The innermost stage of a forklift's mast carries the cylinder that lifts the forks. This part joins the stage's two rails at the bottom, and the cylinder stands on it.

Origin: the rails' lower ends, midway between them; u points forward.

- Rails: u −80 to 80, backs at ±275, each 50 wide.
- Cylinder: foot of 85 diameter at u 8 in the middle, held by an M16 bolt from below. It presses with 57 kN at the lift relief.
- A stiffening rib, 15 thick and 60 high, is welded on top along the rear edge.
- A distance sensor with two M4 screws, 52 apart across the truck, sits at u 60, 150 to the far side.
- The stage below has its foot 30 under the origin, with an opening of 50 beneath the cylinder's bolt.

Yearly need: 300.

This foot is a beam with 57 kN in the middle of a 450 mm gap. With its ends built into the rails, the moment is 57,400 × 450 / 8 = 3.2 kN m. A plate 160 deep and 25 thick, less the bolt hole, then sees about 218 MPa. S355 bears that. The rails yield a little, so the ends are not perfectly fixed, and the rib on the rear edge covers the difference.

More thickness is not to be had: 25 leaves only 5 above the foot of the next stage.

The plate is laser-cut to the rails' full outline, 550 by 160, for a weld round each rail. One 17.5 hole takes the cylinder's bolt, whose head drops into the opening below. The sensor's M4 threads are blind. Edges are broken 0.3.

The model, in CadQuery:

```python
"""Inner foot."""

import cadquery as cq

EDGE_BREAK = 0.3  # the chamfer on cut edges that a hand meets
RAIL_W = 160
MAST_HALF = 385
STAGE_STEP = 55
INNER_Y = MAST_HALF - 2 * STAGE_STEP
FOOT_T = 25
FREE_U = 8
RANGER = (60, 150)

CLEAR = {16: 17.5}
PITCH = {4: 0.7}


def blind_thread(x, y, d, depth):
    """A tapped hole below the place, with its tap drill three pitches deeper."""
    core, floor = d - PITCH[d], -depth - 3 * PITCH[d]
    return (
        cq.Workplane("XZ")
        .polyline([
            (0, 0),
            (d / 2, 0),
            (d / 2, -depth),
            (core / 2, -depth),
            (core / 2, floor),
            (0, floor - 0.3 * core),
        ])
        .close()
        .revolve(360, (0, 0), (0, 1))
        .translate((x, y, 0))
    )


foot = (
    cq.Workplane("XY", origin=(0, 0, -FOOT_T))
    .rect(RAIL_W, 2 * INNER_Y)
    .extrude(FOOT_T)
    .faces("|Z")
    .edges()
    .chamfer(EDGE_BREAK)
)

foot = foot.cut(
    cq.Workplane("XY", origin=(FREE_U, 0, -FOOT_T - 0.5))
    .circle(CLEAR[16] / 2)
    .extrude(FOOT_T + 1)
)

d, grip, length = 4, 6, 16
for dy in (26, -26):
    foot = foot.cut(blind_thread(RANGER[0], RANGER[1] + dy, d, length - grip + 2 * PITCH[d]))

result = foot
```
